A drone's half-wing slides on to the body by hand and must stay there until a fingertip frees it, so 120 of these sprung catches are needed a year. Heights count from the underside of the wing's tongue, which is 3.3 mm thick with a 7.8 mm hole and a 5.1 mm slot running from the hole to its tip, where a ramp 2.3 mm high pushes the catch down; the finger dish on top of the body has its floor at 16.3 mm, with a 4.9 mm hole from there down to the tongue; under the tongue the body has a 7.4 mm bore that widens to 10.4 mm at a shoulder at -1.5 mm, and below, a 6 mm coil spring (20 mm free, 0.43 N/mm) stands on a seat at -17 mm whose 4.5 mm guide pin ends at -11 mm. The wing pulls outward with about 50 N in a hard landing, and rain and grit get in from above.

The catch works as a key in a keyhole. A 7 mm land stands 2 mm up into the tongue's hole and can't pass the 5.1 mm slot; a 4.5 mm stem above it can. Pressed 3.2 mm, the land drops 1.2 mm clear of the tongue and the wing slides off. At 50 N the land bears only beside the slot, with 50 / (1.9 × 2) = 13 MPa, so aluminium is ample.

All of it is round, so it is turned from 6061 bar. A short cone joins land and stem.

The stem stands 3.7 mm above the dish floor, leaving 0.5 mm when pressed. A 10 mm flange stops the catch upward and carries the spring. The 4.5 mm pin below centres the spring and meets the seat's pin after 3.2 mm, which ends the stroke. The finger feels about 4 N.

The part in build123d (millimetres):

```python
"""Root latch. z counts up from the flange's top, which lies 1.5 mm below the underside of the wing's tongue."""

from build123d import *

LEAD_IN = 0.4
LATCH_LAND, LATCH_CONE, LATCH_STEM, LATCH_TRAVEL = (7, 3.5), 0.7, (4.5, 21.5), 3.2
FLANGE_D = 10
FLANGE_T = 1.5
SPRING_FITTED = 14
GUIDE_D = 4.5
SEAT_GUIDE = 6
SEAT_DROP = FLANGE_T + SPRING_FITTED


def turned(profile, mode=Mode.ADD):
    """A profile of (radius, z) revolved about z."""
    with BuildSketch(Plane.XZ) as half:
        Polygon(*profile, align=None)
    revolve(half.sketch, Axis.Z, mode=mode)


def plunger_foot(travel):
    """Spring guide and flange; the guide meets the seat's at the end of the travel."""
    end = SEAT_GUIDE + travel - SEAT_DROP
    return [(0, end), (GUIDE_D / 2 - LEAD_IN, end), (GUIDE_D / 2, end + LEAD_IN), (GUIDE_D / 2, -FLANGE_T), (FLANGE_D / 2, -FLANGE_T), (FLANGE_D / 2, 0)]


def chamfered_end(d, z, size=LEAD_IN):
    return [(d / 2, z - size), (d / 2 - size, z), (0, z)]


LATCH_PROFILE = [*plunger_foot(LATCH_TRAVEL), (LATCH_LAND[0] / 2, 0), (LATCH_LAND[0] / 2, LATCH_LAND[1]), (LATCH_STEM[0] / 2, LATCH_LAND[1] + LATCH_CONE),
                 *chamfered_end(*LATCH_STEM)]

with BuildPart() as latch:
    turned(LATCH_PROFILE)

result = latch.part
```
